The vertical axis of a gear measuring machine carries 83.1 kg, while its motor is rated at 210 N. A weight inside the hollow column has to balance the axis, so that the motor hardly works at rest.

- Mass: within 1 kg of the load, including 0.5 kg of rope clamp and bushes.
- Shaft in the column: 232 x 152 mm. Buffers above and below stand 885 mm apart, and the weight travels 470 mm between them.
- Guides: two upright rods, 30 mm in diameter, 160 mm apart and centred in the shaft. Two round bushes run on one rod and a slotted one on the other; all are 38 mm outside and 20 mm long.
- Ropes: their clamp sits centrally on top, with two M8 screws 60 mm apart.
- It is lowered in from above by hoist.
- 40 are needed a year.

Mass in a narrow shaft is the whole task. Mild steel billet gives it without a pattern or mould: sawn, squared on the mill and drilled.

The section, 220 x 140 mm, leaves 6 mm to the shaft on every side. The height then sets the mass. At 360 mm the block holds 11.09 dm³, less 0.66 dm³ of holes and chamfers, and 10.43 x 7.85 = 81.9 kg. With clamp and bushes that is 82.4 kg, which leaves the motor 0.7 kg, or 7 N.

Each rod's hole is drilled from both ends. The lower half is 34 mm and the upper 32 mm, so the wider one takes up any wander where they meet, and the rods touch only the bushes.

The round bushes sit at the top and bottom of one hole, 340 mm apart between centres, and keep the block upright. The third, at the top of the other hole, only stops it from turning. Two M12 threads on top take lifting eyes.

The model, in FreeCAD:

```python
"""Counterweight."""

import math
import FreeCAD as App
import Part
from FreeCAD import Vector

PRESS = 0.02
LEAD_IN = 0.8
EYE_THREAD = 12
WEIGHT_W = 220
WEIGHT_D = 140
WEIGHT_H = 360
ROD_SPAN = 160
WEIGHT_CHAMFER = 5
ROD_WAYS = (34, 32)
BUSH_D = 38
BUSH_L = 20
SCREW_D, SCREW_LENGTH, SCREW_GRIP = 8, 30, 16

UP, DOWN = Vector(0, 0, 1), Vector(0, 0, -1)


def pair(apart, middle=0):
    return middle - apart / 2, middle + apart / 2


def thread_depth(d, length, grip):
    return math.ceil(length - grip + d / 4)


WEIGHT_EYES = [Vector(0, y, WEIGHT_H) for y in pair(90)]
WEIGHT_CLAMP_SCREWS = [Vector(x, 0, WEIGHT_H) for x in pair(60)]

left, right = pair(ROD_SPAN)
BUSH_MOUTHS = [
    (Vector(left, 0, 0), UP),
    (Vector(left, 0, WEIGHT_H), DOWN),
    (Vector(right, 0, WEIGHT_H), DOWN),
]

weight = Part.makeBox(WEIGHT_W, WEIGHT_D, WEIGHT_H, Vector(-WEIGHT_W / 2, -WEIGHT_D / 2, 0))
weight = weight.makeChamfer(WEIGHT_CHAMFER, [e for e in weight.Edges if e.BoundBox.ZLength > WEIGHT_H / 2])

holes = []
for d, z in zip(ROD_WAYS, (0, WEIGHT_H / 2)):  # drilled from both ends; the wider half takes up the drills' wander
    for x in pair(ROD_SPAN):
        holes.append(Part.makeCylinder(d / 2, WEIGHT_H / 2, Vector(x, 0, z)))

bush_r = (BUSH_D - PRESS) / 2
for mouth, inward in BUSH_MOUTHS:
    holes.append(Part.makeCylinder(bush_r, BUSH_L, mouth, inward))
    holes.append(Part.makeCone(bush_r + LEAD_IN, bush_r, LEAD_IN, mouth, inward))

for mouth in WEIGHT_CLAMP_SCREWS:
    holes.append(Part.makeCylinder(SCREW_D / 2, thread_depth(SCREW_D, SCREW_LENGTH, SCREW_GRIP), mouth, DOWN))
for mouth in WEIGHT_EYES:
    holes.append(Part.makeCylinder(EYE_THREAD / 2, 2 * EYE_THREAD, mouth, DOWN))

for hole in holes:
    weight = weight.cut(hole)

result = weight.removeSplitter()
Part.show(result)
```
